Design the fixed pole of a DC magnet that draws a plunger 2.8 mm forward; 300,000 a year.

Distances run back from the inner face of the yoke, a 3 mm steel strip with a 6 mm hole. At rest the plunger's main face lies at 13.85 mm. Behind it the plunger widens from 9.26 to 9.86 mm over 2.2 mm. In front a nose narrows from 6.4 to 5.8 mm over 2.2 mm. It carries a 5 × 0.9 mm brass collar, then a 2.95 × 5.3 mm guide pin. This collar must stop the main faces 0.15 mm apart.

The coil former's bore is at least 12.2 mm. A 2.1 mm rubber ring with an 8 mm hole lies on the yoke's front.

The plunger must start at 300 ampere-turns. Closed, the pull is 15 N there, with about 1.6 T in the plunger. Its steel saturates near 2.1 T, so the 715 ampere-turns at -25 °C raise the pull to 15 × (2.1 / 1.6)² = 26 N at most.

Flat pole faces would start 2.95 mm apart, and pull falls steeply with the gap. This core is hollowed in two tapered steps that take in the plunger's nose and shoulder. Its rim reaches 13.1 mm back, so the plunger's main face starts only 0.75 mm away.

The steps leave 0.12 mm of air or more on each side. The guide bore is 3.03 mm, which lets the pin shift 0.04 mm. Bore and pole faces are cut in one chucking, because an offset between them would use up that air.

The body is 12 mm thick. Around the inner step 79 mm² of steel is left, against 76 mm² in the plunger.

Low-carbon steel can be cold headed, and annealing afterwards makes it easier to magnetise. It is nickel plated. A 6 mm spigot passes through the yoke and is riveted over to an 8 mm head, 0.7 mm high, inside the rubber ring.

The part in CadQuery (millimetres):

```python
"""Core. Z runs forward, and the yoke's inner face lies at z = 51.4."""

import math
import cadquery as cq

STROKE = 2.8
IRON = 3
YOKE_Z = 51.4
CORE_D = 12
PLUNGER_D = 9.86
POLE_Z, STEP_D, STEP_H, STEP_TAPER, STEP_PLAY, AIR_GAP = 40.5, 6.4, 2.2, 0.3, 0.1, 0.15
GUIDE_D = 2.95
GUIDE_BORE = 3.03
GUIDE_L = 5.3
STOP_H = 0.9
SPIGOT_D = 6
SPIGOT_HEAD = 8
SPIGOT_H = 0.7


def turned(profile):
    """A round piece from (radius, z) corners."""
    return cq.Workplane("XZ").polyline(profile).close().revolve(360, (0, 0), (0, 1))


STEP_Z = POLE_Z - AIR_GAP - STROKE
NOSE_Z, MOUTH_Z = STEP_Z + STEP_H, POLE_Z - STEP_H
STOP_Z = NOSE_Z + STOP_H + STROKE
NOSE_FACE = [(STEP_D / 2 - STEP_TAPER, NOSE_Z), (STEP_D / 2, STEP_Z), (PLUNGER_D / 2 - STEP_TAPER, STEP_Z), (PLUNGER_D / 2, STEP_Z - STEP_H)]
CORE_FACE = [(r + STEP_PLAY, z) for (r, _), z in zip(NOSE_FACE, (STOP_Z, POLE_Z, POLE_Z, MOUTH_Z))]
CORE_BODY = [(CORE_FACE[-1][0] + 0.4, MOUTH_Z), (CORE_D / 2, MOUTH_Z + 1.5), (CORE_D / 2, YOKE_Z)]
GUIDE_HOLE = GUIDE_D - 0.05
BORE_DEEP = GUIDE_L + 1.2
POINT = GUIDE_HOLE / 2 / math.tan(math.radians(118 / 2))  # of the drill
CORE_HOLLOW = [(0, STOP_Z + BORE_DEEP + POINT), (GUIDE_BORE / 2, STOP_Z + BORE_DEEP), (GUIDE_BORE / 2, STOP_Z)] + CORE_FACE

z = YOKE_Z + IRON

result = turned(CORE_HOLLOW + CORE_BODY + [(SPIGOT_D / 2, YOKE_Z), (SPIGOT_D / 2, z), (SPIGOT_HEAD / 2, z), (SPIGOT_HEAD / 2, z + SPIGOT_H), (0, z + SPIGOT_H)])
```
